Two small cameras look straight down out of a satellite, and one piece must hold both, with a glass filter in front of each. We build one a year.

Datum: the lower face of the 1.6 mm board that carries it, midway between the lenses.

- The board has a 50 by 23 mm window and M2.5 clearance holes on a 58 by 14 mm pattern. The screws there also earth the piece to the board.
- Lens axes are 26 mm apart. The camera boards are 21 mm square, with their mounting face 5 mm above datum and M2 screws at two opposite corners, 8 mm each way from the axis.
- Below each camera board hang a 14 mm holder with ears 21 by 4 by 3 mm, and a lens with a 14 mm head ending 17 mm down.
- The outer panel's face lies 19 mm below datum, with 21 mm round windows.
- Filters are 15 by 1 mm, each between two 0.5 mm gaskets squeezed to 0.4 mm, and kept by M16 x 0.5 rings 3.6 mm long.

Stray light spoils the pictures. Expect 27 g in launch vibration.

One solid piece keeps both lenses parallel, so I mill it from a block of 6061-T6 in two set-ups and anodise it black against stray light. The threads are masked, because anodise insulates and the screws must earth the piece.

A 66 by 24 by 3 mm flange bears on the board from below. From it a 48 by 22 mm stand rises 5 mm through the window, with at least 0.5 mm to spare, and carries the camera boards.

Two 20 mm barrels run down 19 mm and end flush with the panel, 0.5 mm clear of its windows all round. Each is bored 14.6 mm for the lens head, with a cross slot for the holder's ears.

At 12.7 mm down the bore narrows to 12.4 mm. This leaves a lip 0.8 mm thick: the lens stops 0.7 mm above it, and the filter's gasket seats below it. The M16 thread beyond the lip leaves a 2 mm wall, and the ring ends just inside the barrel.

The model, in build123d:

```python
"""Camera bracket."""

from build123d import *

UP = (Align.CENTER, Align.CENTER, Align.MIN)
DOWN = (Align.CENTER, Align.CENTER, Align.MAX)
SCREW = 2.5
SMALL_SCREW = 2
LENS_PITCH = 26
CAMERA_SCREW = 8
HOLDER_BORE, EAR_SLOT, LENS_BORE, FILTER_LIP = 14.6, (5.4, 3.5), 12.4, 0.8
STAND_L, STAND_W, STAND_H = 48, 22, 5
FLANGE_L, FLANGE_W, FLANGE_T, FLANGE_SCREWS = 66, 24, 3, (58, 14)
BARREL_D, BARREL_H, FILTER_SEAT = 20, 19, 13.5
RING_D = 16
RING_PITCH = 0.5
RING_TAP = 4.5

with BuildPart() as bracket:
    with BuildSketch():
        RectangleRounded(FLANGE_L, FLANGE_W, 3)
    extrude(amount=-FLANGE_T)
    with BuildSketch():  # the cameras' stand rises through the board's window
        RectangleRounded(STAND_L, STAND_W, 1)
    extrude(amount=STAND_H)
    with GridLocations(*FLANGE_SCREWS, 2, 2):
        Hole(SCREW / 2)
    with GridLocations(LENS_PITCH, 0, 2, 1):
        Cylinder(BARREL_D / 2, BARREL_H, align=DOWN)
        with Locations((0, 0, STAND_H)):
            CounterBoreHole(LENS_BORE / 2, HOLDER_BORE / 2, STAND_H + FILTER_SEAT - FILTER_LIP)
            Box(EAR_SLOT[0], STAND_W, EAR_SLOT[1], align=DOWN, mode=Mode.SUBTRACT)
        with Locations((CAMERA_SCREW, CAMERA_SCREW, STAND_H), (-CAMERA_SCREW, -CAMERA_SCREW, STAND_H)):
            Hole(SMALL_SCREW / 2)
        with Locations((0, 0, -BARREL_H)):
            Cylinder((RING_D - RING_PITCH) / 2, BARREL_H - FILTER_SEAT, align=UP, mode=Mode.SUBTRACT)
            Cylinder(RING_D / 2, RING_TAP, align=UP, mode=Mode.SUBTRACT)

result = bracket.part
```
